Design the boss that holds a pivot pin in the frame of a post driver. Each machine has two pivots with two bosses each, so 480 are needed a year.

The boss fits a 20 mm frame plate with a Ø111 hole. Datum is the plate's outer face. A Ø59.9 pin enters from outside and passes right through the boss. Its flange is Ø120 and 12 mm thick, with three M10 bolts on a 90 mm circle. The flange must seat squarely.

The pin doesn't turn in the boss; the neighbouring frame turns on the pin further in, with the middle of its bearing 52 mm inside the datum. It presses on the boss with up to 60 kN across its axis. The two bosses of a pivot must line up, though their frame distorts when it is welded. Their outer plate faces are 412 mm apart at one pivot and 1,360 mm at the other.

Alignment is the hard part, and welding would spoil any bore finished beforehand. So the boss is turned from S355 hollow bar with stock in its bore and welded in. Each pair is then faced, bored in line to Ø60.2 and tapped. The pin keeps 0.3 mm of play.

A Ø110 spigot fills the plate's 20 mm and centres the boss in its hole. Outside, a Ø140 head 25 mm thick covers the hole's edge and gives room for a weld round its rim. Its Ø136 face is wider than the pin's flange, so the flange seats fully.

The bore is 45 mm long. At 60 kN the pin presses on it with 60,000 / (60 x 44) = 23 MPa on average. But the load acts 54 mm from the middle of the bore, and if the flange takes none of its moment, that adds 6 x 60,000 x 54 / (60 x 44²) = 167 MPa at the bore's inner end. The sum of 190 MPa stays below the steel's yield of 335 MPa, which suits plain steel since nothing turns there. The three M10 threads are 20 mm deep, and their drill holes end inside the metal.

The model, in FreeCAD:

```python
"""Pivot boss. Each pair is bored in line, faced and tapped after welding."""

import math
import FreeCAD as App
import Part
from FreeCAD import Vector

THICK = 20
PIVOT_D = 60
PIVOT_PCD = 90
BOSS_D = 110
BOSS_H = 25
BOSS_BORE, BOSS_FACE_D = PIVOT_D + 0.2, 136


def turned(point, angle):
    c, s = math.cos(math.radians(angle)), math.sin(math.radians(angle))
    return point[0] * c - point[1] * s, point[0] * s + point[1] * c


def circle_of(d, count, start=0):
    return [turned((d / 2, 0), start + 360 * k / count) for k in range(count)]


def bore(shape, d, depth, *places):
    """Holes that start at each place and run down its z."""
    return shape.cut([Part.makeCylinder(d / 2, depth, Vector(*place), Vector(0, 0, -1)) for place in places])


def tapped(shape, d, depth, *places, pitch=None):
    """Blind threads, each with its tap drill three pitches deeper."""
    pitch = pitch or {6: 1, 8: 1.25, 10: 1.5, 12: 1.75, 16: 2, 20: 2.5}[d]
    shape = bore(shape, d, depth, *places)
    return bore(shape, round(d - pitch, 1), depth + 3 * pitch, *places)


r, face = BOSS_BORE / 2, BOSS_FACE_D / 2
corners = [(r, -THICK), (BOSS_D / 2 - 1, -THICK), (BOSS_D / 2, 1 - THICK), (BOSS_D / 2, 0), (face + 2, 0), (face + 2, BOSS_H - 2), (face, BOSS_H), (r + 1, BOSS_H), (r, BOSS_H - 1)]
profile = Part.Face(Part.makePolygon([Vector(x, 0, z) for x, z in corners + corners[:1]]))
boss = Part.makeSolid(profile.revolve(Vector(0, 0, 0), Vector(0, 0, 1), 360))
boss = tapped(boss, 10, 20, *[(x, y, BOSS_H) for x, y in circle_of(PIVOT_PCD, 3, 90)])

result = boss.removeSplitter()
Part.show(result)
```
